- Face half of a toy robot's head, which a child turns on its neck. Datum: head centre; y to the rear, z up; mm.
- Rear half: meets at y 0, on a circle 35 across with ear discs out to x ±20.7 and a flat chin at z −15.7. It brings pins 2.0 × 3 at x ±9, z 11.4; a tongue 0.7 high, 0.82 under the skin; and a 2.3 tapping screw at x 0, z 9.4, with 6.6 of thread beyond y −4.
- Visor: about 27 × 15, between z −9.9 and 5.3, with a flange 1.45 under the skin.
- Neck: collar 14 across, top at z −16. Below it, a split seat 3.3 deep, 11.2 wide and 10.92 fore and aft, with a 0.5 chamfer; then open room 15 across.
- Loads: 50 N down on the crown; 90 N pull.
- 300,000 a year, glossy, indoors.

The face carries most of the show detail, so I mould it in ABS and draw it straight forward. It is half a ball, 18.7 mm deep, with a 1.4 mm wall.

The window clears the visor by 0.1 mm and has a rim 0.25 mm proud. A crest stands 0.65 mm above the crown. Along the joint, a rebate 0.8 mm deep takes the tongue and leaves a lip of 0.72 mm. The screw bites in a 4.6 mm boss with a 1.8 mm pilot, and the pins enter 2.1 mm sockets.

Half of the neck peg belongs to this piece: a tube 11 mm across with a 1.9 mm wall, ending in a flange 13.6 mm across. Under a 90 N pull the flange bears on 34 mm² of seat, about 3 MPa. A pad 13.8 mm across rests on the collar and takes the child's push, 50 N on 33 mm², or 1.5 MPa. The friction seat is spared that load.

The model, in build123d:

```python
"""Front head."""

import math
from functools import cache
from itertools import pairwise
from build123d import *

FRONT, REAR = -1, 1  # the two sides of a parting, along y
UPRIGHT, FORWARD = Rot(0, -90, 0), Rot(0, 0, -90)  # turn an axis from +x to +z, and to -y
WALL = 1.4
DRAFT, BOSS_DRAFT, BORE_DRAFT = 1.5, 1, 0.6
GAP = 0.1  # round a piece that lies in another
REBATE, TONGUE = (0.72, 0.8), (0.82, 0.7)  # how far each lies under the skin, and past the parting
COLLAR_D, COLLAR_Z = 14, 86.1
HEAD_Z, HEAD_R, HEAD_DEPTH, CHIN = 102.1, 17.5, 18.7, -15.7
CREST, CREST_H = [(3.9, 6.6, 1.5), (6, 10.1, 1), (9.2, 11.7, 2), (9.5, 22, 0)], 0.65
VISOR = [(2.9, -8.1, 0.5), (4.4, -9.5, 0.5), (10, -9.9, 0.8), (13.6, -4.6, 9), (13.2, 1.7, 0.8), (6.8, 5.3, 0.3), (6, 4.5, 0.3)]
VISOR_RIM = 1
EAR_X, EAR_Z = 20.7, -0.7
EAR = [(13, 7.6, 0), (16.8, 7.2, 0.5), (17.1, 6.2, 0), (18.2, 6, 0.5), (18.4, 5.2, 0), (19.5, 5, 0.8)]  # x, radius, fillet
END_PLAY = 0.25
FLANGE_T = 1.3
ROOT_R = 0.6
SEAT_L = 3.3
NECK_D, NECK_WALL, NECK_FLANGE_D = 11, 2, 13.6
NECK_SEAT_Z = COLLAR_Z - SEAT_L
LONG_SCREW = 8
PILOT_D, CLEAR_D, BOSS_D, WELL_D, WELL_WALL = 1.8, 2.5, 4.6, 4.8, 1
DOWEL_D, DOWEL_L, POST_D = 2, 3, 4
HEAD_SCREWS, HEAD_DOWELS, VISOR_DOWELS = [(0, -4, 9.4)], [(-9, 0, 11.4), (9, 0, 11.4)], [(-7, 0, -3), (7, 0, -3)]


def flat_parting(z):
    return 0


def both(half):
    """A whole outline from its half at +x."""
    return [*half, *((-x, z, r) for x, z, r in reversed(half))]


def outline(corners, grow=0):
    """A face through corners (x, y, radius), given anticlockwise, and moved out by grow."""
    bends = []
    for a, b, c in zip([corners[-1], *corners], corners, [*corners[1:], corners[0]]):
        u, v = (Vector(b[:2]) - Vector(a[:2])).normalized(), (Vector(c[:2]) - Vector(b[:2])).normalized()
        corner = Vector(b[:2]) + Vector(u.Y + v.Y, -u.X - v.X) * (grow / (1 + u.dot(v)))
        radius = b[2] and max(b[2] + (grow if u.cross(v).Z > 0 else -grow), 0.2)
        turn = math.acos(min(u.dot(v), 1)) / 2
        back = radius * math.tan(turn)
        bends.append([corner - u * back, corner + (v - u).normalized() * (radius / math.cos(turn) - radius), corner + v * back] if radius else [corner])
    edges = []
    for bend, following in pairwise([*bends, bends[0]]):
        edges += [Edge.make_three_point_arc(*bend)] if len(bend) == 3 else []
        edges.append(Edge.make_line(bend[-1], following[0]))
    return Face(Wire(edges))


def prism(corners, side, start, end, grow=0, true_at=0, draft=DRAFT):
    """A front outline drawn from one depth to another on that side; it narrows outward by draft."""
    slope = math.tan(math.radians(draft))
    with BuildPart() as drawn:
        loft([Plane.XZ.offset(-side * depth) * outline(corners, grow - slope * (depth - true_at)) for depth in (start, end)], ruled=True)
    return drawn.part


def turned(profile, place, side=FRONT):
    """A body of revolution from points (along, radius, fillet), about the x of its place; its seam is away from that side."""
    with BuildPart() as body:
        revolve(outline([(p[0], -side * p[1], p[2] if len(p) > 2 else 0) for p in profile]), Axis.X)
    return place * body.part


def half(shape, side):
    """What lies on one side of y = 0."""
    with BuildPart() as kept:
        add(shape)
        split(bisect_by=Plane.XZ, keep=Keep.TOP if side == FRONT else Keep.BOTTOM)
    return kept.part


def common(a, b):
    with BuildPart() as shared:
        add(a)
        add(b, mode=Mode.INTERSECT)
    return shared.part


def less(a, *others):
    with BuildPart() as left:
        add(a)
        add(others, mode=Mode.SUBTRACT)
    return left.part


def pair(shape):
    """A feature and its mirror image."""
    return [shape, shape.mirror(Plane.YZ)]


def raised(patch, surface, radius, facing=(0, 1, 0)):
    """A panel in relief: what a patch takes of a surface, with its edge rounded."""
    with BuildPart() as panel:
        add(common(patch, surface))
        crown = max(panel.faces().filter_by(GeomType.PLANE, reverse=True), key=lambda f: f.area * abs(f.normal_at().dot(Vector(facing))))
        flanks = [f for f in panel.faces() if f != crown and not (f.is_planar and abs(f.center().Y) < 1.5)]
        fillet([e for f in flanks for e in f.edges() if e in crown.edges()], radius)
    return panel.part


def rod(at, way, d, length, draft=0):
    """A pin, boss or bore from a point; it widens along its way by draft."""
    wide = d + 2 * length * math.tan(math.radians(draft))
    plane = Plane(at, z_dir=way)
    return Solid.make_cone(d / 2, wide / 2, length, plane) if draft else Solid.make_cylinder(d / 2, length, plane)


def well_tube(at, length, wall=WELL_WALL):
    return rod(at, (0, 1, 0), WELL_D + 2 * wall, length, BORE_DRAFT)


def on_parting(shape, parting):
    """The faces that lie in a parting."""
    return [face for face in shape.faces() if all(abs(p.Y - parting(p.Z)) < 0.001 for edge in face.edges() for p in (edge @ 0, edge @ 0.4))]


def seam_room(side, form, zone, posts, parting=flat_parting):
    """The room of the rebate (front) or the tongue (rear). form: the front half at an inset; the step keeps to a zone, and clear of the posts."""
    inset, depth = REBATE if side == FRONT else TONGUE
    play = 0 if side == FRONT else 1.5 * GAP
    with BuildPart() as room:
        add([Solid.extrude(Pos(0, 1, 0) * face, (0, -1 - depth, 0)) for face in on_parting(form(inset), parting)])
        add(prism(zone, FRONT, -10, 10, -play, draft=0), mode=Mode.INTERSECT)
        add([rod((x, -10, z), (0, 1, 0), d + 2 * (GAP + play), 20) for (x, _, z), d in posts], mode=Mode.SUBTRACT)
    return room.part


def posts_of(screws, dowels):
    return [(at, WELL_D + 2 * WELL_WALL) for at in screws] + [(at, POST_D) for at in dowels]


def shelled(skin, room, side, screws, dowels, pilots, seam, socket=DOWEL_L + 1.5, parting=flat_parting):
    """A half shell. The front one has screw bosses, sockets and a rebate; the rear one has sunk wells, dowels and a tongue."""
    way = (0, side, 0)
    bosses = [rod(at, way, BOSS_D, 45, BOSS_DRAFT) if side == FRONT else well_tube(at, 45) for at in screws]
    posts = [rod(at, way, POST_D if side == FRONT else DOWEL_D + 1, 40, BOSS_DRAFT) for at in dowels]
    with BuildPart() as shell:
        add(skin)
        add(less(room, *bosses, *posts), mode=Mode.SUBTRACT)
        if side == FRONT:
            add(seam, mode=Mode.SUBTRACT)
            holes = [rod(at, way, PILOT_D, pilot, -BORE_DRAFT) for at, pilot in zip(screws, pilots)]
            holes += [rod(at, way, DOWEL_D + GAP, socket, -BORE_DRAFT) for at in dowels]
        else:
            lands = [land for face in on_parting(shell.part, parting) for solid in seam.solids() if (cut := face & solid) for land in cut.faces()]
            add([Solid.extrude(land, (0, -TONGUE[1], 0)) for land in lands])
            add([dowel(at) for at in dowels] + [well_tube((x, y, z), -y) for x, y, z in screws if y < 0])
            holes = [rod((x, y + WALL, z), way, WELL_D, 45, BORE_DRAFT) for x, y, z in screws] + [rod(at, way, CLEAR_D, WALL + 1) for at in screws]
        add(holes, mode=Mode.SUBTRACT)
    return shell.part


def dowel(at):
    return turned([(-0.5, 0), (-0.5, DOWEL_D / 2), (DOWEL_L - 0.4, DOWEL_D / 2 - 0.03), (DOWEL_L, DOWEL_D / 2 - 0.3), (DOWEL_L, 0)], Pos(at) * FORWARD)


def peg(d, flange_d, pad_d, root, seat, place, side, hollow=0, stem=None):
    """A pivot peg along x, from the thrust pad at its root down to a flange that lies behind the seat. stem: its diameter, and where it begins."""
    face = seat - END_PLAY
    end, r, pad = face - FLANGE_T, d / 2, pad_d / 2
    tip = [(end, hollow)] if hollow else [(end, 0), (end, r / 2)]
    shank = [(face, stem[0] / 2, 0.2), (stem[1], stem[0] / 2, 0.2), (stem[1] + 0.04, r, 0.3)] if stem else [(face, r, 0.2)]
    return turned([*tip, (end + 0.1, flange_d / 2, 0.3), (face - 0.04, flange_d / 2, 0.3), *shank,
                   (root, r, ROOT_R), (root + 0.02, pad), (root + 1, pad), (root + 1, hollow)], place, side)


@cache
def ball(side, inset=0):
    """Half of the helmet's ball."""
    with BuildPart() as helmet:
        with BuildSketch(Plane.YZ):
            Ellipse(HEAD_DEPTH - inset, HEAD_R - inset)
            with Locations((side * HEAD_DEPTH, -HEAD_R)):
                Rectangle(2 * HEAD_DEPTH, 2 * HEAD_R, mode=Mode.INTERSECT)
        revolve(axis=Axis.Y)
    return helmet.part


def visor_patch(grow, start=5):
    return prism(both(VISOR), FRONT, start, 22, grow, draft=0)


@cache
def head_form(side, inset=0):
    """One side of the head as a solid; with an inset, the room in it."""
    (root, r, _), (last, small, _) = EAR[0], EAR[-1]
    ear = [(root, 0), *EAR, (EAR_X - 0.2, small - 1.8, 2.5), (EAR_X, 0)]
    hollow = [(root - 1, 0), (root - 1, r - inset), (last - inset, small - inset + 0.3), (EAR_X - inset - 0.3, 0)]
    under = [(-25, 0), (-25, 15), (CHIN + inset + 0.3, 15), (CHIN + inset - 0.1, 0)]
    with BuildPart() as form:
        add(ball(side, inset))
        add(pair(half(turned(hollow if inset else ear, Pos(0, 0, EAR_Z), side), side)))
        add(turned(under, UPRIGHT, side), mode=Mode.SUBTRACT)
        if not inset:
            add(raised(prism(both(CREST), side, 0, 21, true_at=14), ball(side, -CREST_H), 0.9))
            if side == FRONT:
                add(raised(visor_patch(VISOR_RIM, 6), ball(side, -0.25), 0.2))
    return form.part


def neck_bore():
    return rod((0, 0, CHIN - 7), (0, 0, 1), NECK_D - 2 * NECK_WALL + 2 * GAP, 10)


def head_seam(side):
    zone = both([(25, CHIN + 2.5, 0), (25, 25, 0)])
    return seam_room(side, lambda inset: head_form(FRONT, inset), zone, posts_of(HEAD_SCREWS, HEAD_DOWELS + VISOR_DOWELS))


side = FRONT

dowels = HEAD_DOWELS + (VISOR_DOWELS if side == REAR else [])
with BuildPart() as shell:
    add(shelled(head_form(side), head_form(side, WALL), side, HEAD_SCREWS, dowels, [LONG_SCREW], head_seam(side)))
    add(half(peg(NECK_D, NECK_FLANGE_D, COLLAR_D - 2 * GAP, COLLAR_Z - HEAD_Z, NECK_SEAT_Z - HEAD_Z, UPRIGHT, side, NECK_D / 2 - NECK_WALL), side))
    add(neck_bore(), mode=Mode.SUBTRACT)
    if side == FRONT:
        add(visor_patch(GAP), mode=Mode.SUBTRACT)

result = shell.part
```
